Design the shaft with teeth that takes a traction motor's torque into the gearbox. It stands upright. Heights are from the floor of its blind hole in the case.

- Needle bearing 20 x 26 x 10 at 0 to 10, running directly on the shaft.
- Driven gear: 68 teeth, module 2, 20 degrees, at 29 to 54, on a centre distance of 85. The ratio is 4:1.
- Ball bearing 25 x 47 x 12 at 82 to 94. It alone fixes the shaft lengthwise.
- Coupling hub at 102 to 120, bore 20, with a 6 mm key. The motor's own shaft ends at 134.
- The shaft is fitted from below through a 42 mm hole under the ball bearing.

Speed is 2,900 rpm. The motor's rated torque is 4.9 N m, but the brake sends 23 N m through the teeth. Oil bath below, dry above. 120 a year.

The ratio and centre distance give 17 teeth, which need no profile shift. The brake sets the load: 23 N m on a 17 mm radius is 1.35 kN, or about 90 MPa at the tooth root over a 25 mm face.

I make teeth and shaft in one piece from 16MnCr5, turned, hobbed and case-hardened. The needles need that hard surface too. The needle track, ball-bearing journal and coupling seat are then ground.

The teeth run from 27 to 56, 2 mm past the driven gear at each end, so small height errors do not narrow the contact. The neck above is 28.5 mm. It passes the 42 mm hole, and is just under the root diameter of 29, so the hob runs out freely. Its upper end is the ball bearing's shoulder, with a circlip groove at 94.

The foot stops 1 mm above the hole's floor, and the top end at 124 leaves 10 mm to the motor's shaft.

The part in FreeCAD (millimetres):

```python
"""Input pinion, upright on the z axis. The floor of its blind hole lies at z = 253."""

import math
import FreeCAD as App
import Part
from FreeCAD import Vector

HEAVY = 25
SPUR_MODULE = 2
INPUT_TEETH = 17
SPUR_Z = 282
SPUR_W = 25
BACKLASH = 0.15
INPUT_BEARING = (25, 47, 12)
INPUT_NEEDLES = (20, 26, 10)
PAN_FLOOR = 264
PAN_TOP = 333
RING_TOP = PAN_TOP + HEAVY
SLEW_PILOT = 3
SLEW_Z = RING_TOP - SLEW_PILOT
INPUT_SEAT = PAN_TOP + 2
NEEDLE_SEAT = PAN_FLOOR - INPUT_NEEDLES[2] - 1
COUPLING_Z = SLEW_Z
COUPLING_SHAFT = 22
COUPLING_KEY = 18
MOTOR_SHAFT = 20
CIRCLIP = {25: (23.9, 1.2, 4.4, 3, 2, 3.5), 35: (33, 1.5, 5.6, 3.9, 2.5, 5), 40: (37.5, 1.75, 6, 4.4, 2.5, 5.6)}  # DIN 471: groove, thickness, lug, width, plier holes, gap
KEY = {20: (6, 6, 3.5), 25: (8, 7, 4), 40: (12, 8, 5)}  # DIN 6885: width, height, depth in the shaft
TIGHT_GROUND = 0.016


def turned(*corners):
    """Half a section through a round piece: radius, height and chamfer."""
    spots = [Vector(c[0], 0, c[1]) for c in corners]
    points = []
    for i, corner in enumerate(corners):
        if len(corner) > 2:
            for other in (spots[i - 1], spots[(i + 1) % len(spots)]):
                points.append(spots[i] + (other - spots[i]).normalize() * corner[2])
        else:
            points.append(spots[i])
    return Part.Face(Part.makePolygon(points + points[:1]))


def gear_outline(module, teeth):
    """Involute teeth of 20 degrees; one of them points along +x."""
    pitch, angle = module * teeth / 2, math.radians(20)
    base, tip, root = pitch * math.cos(angle), pitch + module, pitch - 1.25 * module

    def flank(radius, middle, side):
        roll = math.acos(min(base / radius, 1))
        half = (math.pi * module / 2 - BACKLASH) / (2 * pitch) + math.tan(angle) - angle - math.tan(roll) + roll
        return Vector(radius * math.cos(middle + side * half), radius * math.sin(middle + side * half), 0)

    start, step = max(base, root), 2 * math.pi / teeth
    radii = (start, (start + tip) / 2, tip)
    edges = []
    for middle in (k * step for k in range(teeth)):
        rise, fall = [flank(r, middle, -1) for r in radii], [flank(r, middle, 1) for r in reversed(radii)]
        gap = [fall[-1], flank(root, middle, 1), flank(root, middle + step, -1), flank(start, middle + step, -1)]
        edges += [Part.Arc(*rise).toShape(), Part.LineSegment(rise[-1], fall[0]).toShape(), Part.Arc(*fall).toShape()]
        edges += [Part.LineSegment(a, b).toShape() for a, b in zip(gap, gap[1:]) if (b - a).Length > 1e-6]
    return Part.Face(Part.Wire(edges))


def key_seat(shaft, middle, length):
    """A round-ended seat on the +x side of an upright shaft."""
    width, _, depth = KEY[shaft]
    x, r = shaft / 2 - depth, width / 2
    low, high = middle - length / 2 + r, middle + length / 2 - r
    seat = Part.Wire([
        Part.LineSegment(Vector(x, r, low), Vector(x, r, high)).toShape(),
        Part.Arc(Vector(x, r, high), Vector(x, 0, high + r), Vector(x, -r, high)).toShape(),
        Part.LineSegment(Vector(x, -r, high), Vector(x, -r, low)).toShape(),
        Part.Arc(Vector(x, -r, low), Vector(x, 0, low - r), Vector(x, r, low)).toShape(),
    ])
    return Part.Face(seat).extrude(Vector(2 * depth, 0, 0))


def groove(shaft, z, radius=None):
    """The corners of a circlip's groove that begins at z."""
    floor, width = CIRCLIP[shaft][0] / 2, CIRCLIP[shaft][1] + 0.1
    radius = radius or shaft / 2
    return [(radius, z), (floor, z), (floor, z + width), (radius, z + width)]


INPUT_TEETH_Z, INPUT_FOOT, INPUT_TOP, INPUT_CLIP = (SPUR_Z - 2, SPUR_Z + SPUR_W + 2), NEEDLE_SEAT + 1, COUPLING_Z + COUPLING_SHAFT, INPUT_SEAT + INPUT_BEARING[2]
INPUT_KEY = (MOTOR_SHAFT, COUPLING_Z + COUPLING_SHAFT / 2, COUPLING_KEY)


def input_pinion_shaft():
    """The shaft without its teeth; it steps from foot to neck inside the gear."""
    neck, seat = 14.25, (INPUT_BEARING[0] + TIGHT_GROUND) / 2
    foot, end = INPUT_NEEDLES[0] / 2, MOTOR_SHAFT / 2
    section = turned((0, INPUT_FOOT), (foot, INPUT_FOOT, 1), (foot, SPUR_Z), (neck, SPUR_Z), (neck, INPUT_SEAT), (seat, INPUT_SEAT), *groove(INPUT_BEARING[0], INPUT_CLIP, seat),
                     (seat, COUPLING_Z, 0.5), (end, COUPLING_Z), (end, INPUT_TOP, 0.5), (0, INPUT_TOP))
    return section.revolve(Vector(0, 0, 0), Vector(0, 0, 1), 360)


low, high = INPUT_TEETH_Z
gear = gear_outline(SPUR_MODULE, INPUT_TEETH).extrude(Vector(0, 0, high - low))
gear.translate(Vector(0, 0, low))
pinion = input_pinion_shaft().fuse(gear).removeSplitter()
pinion = pinion.cut(key_seat(*INPUT_KEY))

result = pinion
Part.show(result)
```
